In a motor whose table turns with the outer ring of its bearing, this part holds that ring up in the table and also carries the encoder's ring below. All heights are from the mounting face. The bearing, 150 mm across, stands from 60 to 80 mm; its outer ring may be pressed between 133 and 150 mm, and its inner ring, up to 119 mm across, stands still. The table's boss, 150 to 168 mm across, ends at 66 mm. A fixed post of 112.9 mm runs through the middle, a fixed sleeve of 170 mm bore stands outside, and a fixed ledge lies at 49 mm beyond 156 mm. The encoder's ring needs a flat face at 49 mm and a round rib of 140 mm to be centred on. Tilt is 240 N m, speed 200 rpm, and 500 are made a year.

Screws outside the bearing and pressure inside it try to dish a flat ring. The section is therefore deep: a 168 mm flange, and a rib of 140 mm that goes on down to 49 mm. The rib gives the encoder's ring its face and its centre as well.

It is turned from C45 tube, first the bearing's side, then the rib, and blackened. A 150.04 mm recess fits round the bearing. The rim stops 0.3 mm below the boss, so that the ring bears on the bearing. Inside 133 mm the face drops by 1 mm to clear the parts that stand still, and the 114 mm bore clears the post by about 0.5 mm.

Twelve M4 screws on a 159 mm circle take the tilt, 4 × 240 / (12 × 0.159) = 0.5 kN on the worst, against 2.5 kN of preload. Six M3 threads on a 122 mm circle hold the encoder's ring.

The part in CadQuery (millimetres):

```python
"""Outer clamp ring. Clamps the turning bearing ring; a deep rib keeps it from dishing, and carries the scale ring."""

import math
import cadquery as cq

LEAD_IN = 0.5
BREAK = 0.3
METRIC = {2: (0.4, 1.6, 2.4), 3: (0.5, 2.5, 3.4), 4: (0.7, 3.3, 4.5), 5: (0.8, 4.2, 5.5), 6: (1, 5, 6.6), 8: (1.25, 6.8, 9)}
DRILL_POINT = 140
DRILL_PAST = 3.5
PILOT_PLAY = 0.04
LABYRINTH, CLAMP_GAP = 0.5, 0.3  # with this gap the clamp ring still bears on a bearing that is 0.12 narrow
BEARING_OD = 150
BEARING_Z = 60
INNER_SHOULDER_D = 113
OUTER_SHOULDER_D = 133
BOSS_D = 168
BOSS_Z = 66
OUTER_CLAMP_Z, OUTER_RIB_D, OUTER_RIB_Z, CAGE_ROOM = 55, 140, 49, 1
OUTER_PCD = 159
OUTER_SCREWS = 12
SCALE_PCD = 122
SCALE_SCREWS = 6
SCALE_THREAD_DEPTH = 6


def polar(r, angle):
    return r * math.cos(math.radians(angle)), r * math.sin(math.radians(angle))


def bolt_circle(pcd, count, start=0):
    return [polar(pcd / 2, start + 360 * k / count) for k in range(count)]


def drafted(height, angle):
    return height * math.tan(math.radians(angle))


OUTER_AT = bolt_circle(OUTER_PCD, OUTER_SCREWS, 15)
SCALE_AT = bolt_circle(SCALE_PCD, SCALE_SCREWS)
RIM_Z = BOSS_Z - CLAMP_GAP
RUNNING_ID = INNER_SHOULDER_D + 2 * LABYRINTH
OUTER_CLAMP_OUTSIDE = [(BOSS_D / 2, RIM_Z, LEAD_IN), (BOSS_D / 2, OUTER_CLAMP_Z, LEAD_IN), (OUTER_RIB_D / 2, OUTER_CLAMP_Z), (OUTER_RIB_D / 2, OUTER_RIB_Z, LEAD_IN)]
OUTER_CLAMP_INSIDE = [((BEARING_OD + PILOT_PLAY) / 2, RIM_Z, LEAD_IN), ((BEARING_OD + PILOT_PLAY) / 2, BEARING_Z), (OUTER_SHOULDER_D / 2, BEARING_Z, BREAK),
                      (OUTER_SHOULDER_D / 2, BEARING_Z - CAGE_ROOM), (RUNNING_ID / 2, BEARING_Z - CAGE_ROOM, BREAK), (RUNNING_ID / 2, OUTER_RIB_Z, LEAD_IN)]


def section(points):
    """The corners of a half section in the XZ plane, with its chamfers."""
    corners = []
    for k, (r, z, *size) in enumerate(points):
        if not size:
            corners.append((r, z))
            continue
        for near in (points[k - 1], points[(k + 1) % len(points)]):
            t = size[0] / math.dist((r, z), near[:2])
            corners.append((r + t * (near[0] - r), z + t * (near[1] - z)))
    return corners


def drill_depth(thread, depth):
    return math.ceil(depth + DRILL_PAST * METRIC[thread][0])


def tapped(thread, depth):
    """A hole into +z: tapped to depth, and drilled on to the drill's point."""
    drill, drilled = METRIC[thread][1], drill_depth(thread, depth)
    point = drafted(drill / 2, 90 - DRILL_POINT / 2)
    return (
        cq.Workplane("XZ")
        .polyline([(0, 0), (thread / 2, 0), (thread / 2, depth), (drill / 2, depth), (drill / 2, drilled), (0, drilled + point)])
        .close()
        .revolve(360, (0, 0, 0), (0, 1, 0))
    )


ring = (
    cq.Workplane("XZ")
    .polyline(section(OUTER_CLAMP_OUTSIDE + OUTER_CLAMP_INSIDE[::-1]))
    .close()
    .revolve(360, (0, 0, 0), (0, 1, 0))
    .copyWorkplane(cq.Workplane("XY", origin=(0, 0, RIM_Z)))
    .pushPoints(OUTER_AT)
    .hole(METRIC[4][2])
)

scale_hole = tapped(3, SCALE_THREAD_DEPTH)
for x, y in SCALE_AT:
    ring = ring.cut(scale_hole.translate((x, y, OUTER_RIB_Z)))

result = ring
```
